- Load face of a floating support table for sheet and panels, 4 kN.
- Datum: upper face of the ring below, Ø86. The load face must be 7.5 above it and flat over at least Ø60. Sheet slides onto it and must neither scratch it nor catch.
- The ring has a spigot, Ø55.9 and 1.2 high. Four M3 screws come up through it on radius 36, at 30°, 150°, 210° and 330°, and stand 3.5 proud.
- Six Ø2 posts on radius 40.5, every 60° from 0°, hang from this part and end 2.9 below the datum. Each holds a spring that pulls inward with up to 4.4 N, 0.7 below the datum.
- The springs, Ø5, and their collar, Ø20, reach 1.8 above the datum and shift 10 mm any way.
- Damp hall, 0 to 60 °C; 1,000 a year.

Sliding sheet edges call for a hard face and damp air for a stainless one: stainless 420. It is turned, milled, drilled, reamed and tapped while soft, then hardened, ground flat on both sides and buffed.

- The flat is Ø72. From there a bevel falls 1 mm to a 0.6 chamfer, so an arriving sheet rides up instead of catching.
- A recess, Ø56 and 2.2 deep, fits over the spigot and clears the collar by 0.4. Six fan-shaped pockets of the same depth continue it out to the posts.
- Over the recess 5.3 mm remains. With 4 kN spread over Ø36 the plate's middle sees about 480 N·mm per mm, so 6 × 480/5.3² = 103 MPa, little for hardened steel.
- Posts press into reamed Ø2 holes, 2.9 deep. These and the M3 threads, 4.3 deep, end blind, so the load face stays whole.

CAD program (OpenSCAD, mm):

```openscad
// Table top.

$fn = 96;

BASE_H = 12;
BODY_H = 13;
BALL_D = 7.5;
SKIRT_H = 10;
TOP_H = 7.5;
TABLE_D = 86;
Z_BODY = BASE_H;
Z_TRACK = Z_BODY + BODY_H;
Z_SKIRT = Z_TRACK + BALL_D;
Z_TOP = Z_SKIRT + SKIRT_H;
HOLDER_GAP = 0.4;
EDGE = 0.3;
SEAM = 0.2;
TAP_DRILL = [[2, 1.6], [3, 2.5], [4, 3.3], [5, 4.2]];
DRILL_ANGLE = 140;
// reamed seats of the spring posts
REAM_STOCK = 0.2;
REAM_RUNOUT = 0.5;
UPPER_RACE_T = 4;
TOP_FLAT_D = 72;
TOP_BEVEL = 1;
TOP_CHAMFER = 0.6;
TOP_RECESS_D = 56;
TOP_RECESS = 2.2;
TOP_RECESS_R = 0.8;
TABLE_SCREW_M = 3;
TABLE_SCREW_PCD = 72;
TABLE_SCREW_THREAD = 4.3;
TABLE_SCREW_DRILL = 5.2;
TABLE_SCREW_ANGLES = [30, 150, 210, 330];  // between the springs
PLATE_T = 2;
Z_HOLDER = Z_SKIRT + UPPER_RACE_T + HOLDER_GAP;  // lower face of the plate under the spring collar
COLLAR_H = 5;
COLLAR_GAP = 0.4;
SPRING_COUNT = 6;  // one on each post
POST_D = 2;
POST_R = 40.5;
POST_HEAD = 2.2;
UPPER_POST_L = 8;
FAN_R = 38.6;
FAN_END_R = 3.5;
FAN_ANGLE = 19;
SPRING_RISE = PLATE_T + COLLAR_GAP + COLLAR_H / 2;  // from that plate's lower face to the springs' plane
Z_UPPER_SPRINGS = Z_HOLDER + SPRING_RISE;
TOP_PIN_DEPTH = Z_UPPER_SPRINGS - POST_HEAD + UPPER_POST_L - Z_TOP - TOP_RECESS;
SPRING_ANGLES = [for (k = [0 : SPRING_COUNT - 1]) k * 360 / SPRING_COUNT];
eps = 0.01;

function polar(r, angle) = [r * cos(angle), r * sin(angle)];

function drill_point(d, angle = DRILL_ANGLE) = d / 2 / tan(angle / 2);

TOP_OUTSIDE = [
    [TABLE_D / 2 - SEAM, 0],
    [TABLE_D / 2, SEAM],
    [TABLE_D / 2, TOP_H - TOP_BEVEL - TOP_CHAMFER],
    [TABLE_D / 2 - TOP_CHAMFER, TOP_H - TOP_BEVEL],
    [TOP_FLAT_D / 2, TOP_H]
];

// From the axis out to the mouth of the recess, with its rounded corner
TOP_INSIDE = [
    [0, TOP_H],
    [0, TOP_RECESS],
    for (a = [90 : -7.5 : 0])
        [TOP_RECESS_D / 2 - TOP_RECESS_R * (1 - cos(a)),
         TOP_RECESS - TOP_RECESS_R * (1 - sin(a))],
    [TOP_RECESS_D / 2, EDGE],
    [TOP_RECESS_D / 2 + EDGE, 0]
];

// A blind hole down from z = 0 with its drill point; its mouth is tapped or reamed.
module drilled(d, depth, mouth_d, mouth_depth) {
    rotate_extrude()
        polygon([
            [0, -depth - drill_point(d)],
            [d / 2, -depth],
            [d / 2, -mouth_depth],
            [mouth_d / 2, -mouth_depth],
            [mouth_d / 2, eps],
            [0, eps]
        ]);
}

module tapped(m, thread_depth, drill_depth) {
    drilled(lookup(m, TAP_DRILL), drill_depth, m, thread_depth);
}

module reamed(d, depth) {
    drilled(d - REAM_STOCK, depth + REAM_RUNOUT, d, depth);
}

module from_below(r, angles, z = 0) {
    for (a = angles)
        translate([each polar(r, a), z])
            rotate([180, 0, 0])
                children();
}

// Two flanks that leave the round end of a fan on the x axis, and spread towards the middle.
function fan_corners(end_r, length = 17) =
    let (p = polar(end_r, 90 - FAN_ANGLE), q = polar(length, FAN_ANGLE))
    [
        [FAN_R + p[0] - q[0], -p[1] - q[1]],
        [FAN_R + p[0], -p[1]],
        [FAN_R + p[0], p[1]],
        [FAN_R + p[0] - q[0], p[1] + q[1]]
    ];

// The rooms of one set of springs.
module fans() {
    for (a = SPRING_ANGLES)
        rotate(a)
            hull() {
                polygon(fan_corners(FAN_END_R));
                translate([FAN_R, 0])
                    circle(FAN_END_R);
            }
}

difference() {
    rotate_extrude($fn = 360)
        polygon(concat(TOP_OUTSIDE, TOP_INSIDE));

    translate([0, 0, TOP_RECESS])
        mirror([0, 0, 1])
            linear_extrude(TOP_RECESS + eps)
                fans();

    from_below(TABLE_SCREW_PCD / 2, TABLE_SCREW_ANGLES)
        tapped(TABLE_SCREW_M, TABLE_SCREW_THREAD, TABLE_SCREW_DRILL);

    from_below(POST_R, SPRING_ANGLES, TOP_RECESS)
        reamed(POST_D, TOP_PIN_DEPTH);
}
```
